The column of a slicing machine straddles a fixed cover and stands on a saddle that slides beneath it. Two upright plates, one on each side, join column and saddle. Design the plate; 50 a year.

Datum: saddle's top face, column's front plane (y = 0), column's middle (x = 0).
- The column's foot plate is welded on at 143 mm height.
- Saddle: M6 screws from below at y = 22 and 116, and a 6 mm dowel, standing 8 mm proud, at y = 69.
- The cover's side is at x = 90 and must be cleared by 2 mm. The column's outer sheet lies against x = 103 and is held by M5 screws at y = 34 and 101, heights 93 and 124.
- Depth available: y = 8, where the outer sheet's front bend ends, to 133, where the flanges of the column's back begin.
- The drive can push the knife with 700 N, 1,500 mm up and 550 mm to one side, along y. A guide at the column's head holds it sideways.
- Fat and washing.

Between cover and outer sheet there are 13 mm, less the running gap. A 10 mm plate fits with 3 mm to the cover, and its lower edge still has 2 mm of metal on each side of an M6 thread.

The plate is 124 mm deep, so the two saddle screws stand 94 mm apart. Each plate takes 700 N x 1.5 m / 2 = 525 N m. The sideways lever adds 700 x 0.55 / 0.196 = 2 kN along each plate, or 140 N m over half its height. In the plate that is less than 30 MPa in all; the screw pair sees about 7 kN, which is why the depth is used almost fully.

It is 304 stainless, as it is welded to the column's foot and gets washed. The outline is laser-cut, then the edge and side holes are drilled and tapped. The dowel hole is 6.1 mm, for a slip fit, and is drilled after welding so that heat cannot shift it.

The model, in CadQuery:

```python
"""Column cheek; x = 0 is the middle of its thickness, 98 from the column's middle."""

from math import radians, tan
import cadquery as cq

PITCH = {3: 0.5, 4: 0.7, 5: 0.8, 6: 1, 8: 1.25, 10: 1.5, 12: 1.75, 16: 2}  # ISO 261 coarse threads
FRAME_TOP = 480
PAD_T = 6
SADDLE_Z = FRAME_TOP + PAD_T
SADDLE_T = 15
SADDLE_TOP = SADDLE_Z + SADDLE_T
SHELL_SCREW_Y, SHELL_SCREW_Z = (34, 101), (SADDLE_Z + SADDLE_T / 2, 594, 625)
CHEEK_T, CHEEK_Y, CHEEK_BOLT_Y, CHEEK_DOWEL_Y = 10, (8, 132), (22, 116), 69
FOOT_Z = 644


def blind_hole(d, depth, tapped=False):
    """A drilled hole with its point; if tapped, the thread has this depth and the core runs three pitches on."""
    core, floor = (round(d - PITCH[d], 1), depth + 3 * PITCH[d]) if tapped else (d, depth)
    outline = [(0, 0), (d / 2, 0), (d / 2, depth), *([(core / 2, depth), (core / 2, floor)] if tapped else []), (0, floor + core / 2 / tan(radians(59)))]
    return cq.Workplane("XZ").polyline(outline).close().revolve(360, (0, 0), (0, 1))


cheek = cq.Workplane("XY", origin=(0, CHEEK_Y[0], 0)).box(
    CHEEK_T, CHEEK_Y[1] - CHEEK_Y[0], FOOT_Z - SADDLE_TOP, centered=(True, False, False)
)
for y in CHEEK_BOLT_Y:
    cheek = cheek.cut(blind_hole(6, 12, tapped=True).translate((0, y, 0)))
cheek = cheek.cut(blind_hole(6.1, 10).translate((0, CHEEK_DOWEL_Y, 0)))

shell_screws = (
    cq.Workplane("YZ")
    .pushPoints([(y, z - SADDLE_TOP) for y in SHELL_SCREW_Y for z in SHELL_SCREW_Z[1:]])
    .circle(5 / 2)
    .extrude(CHEEK_T, both=True)
)

result = cheek.cut(shell_screws)
```
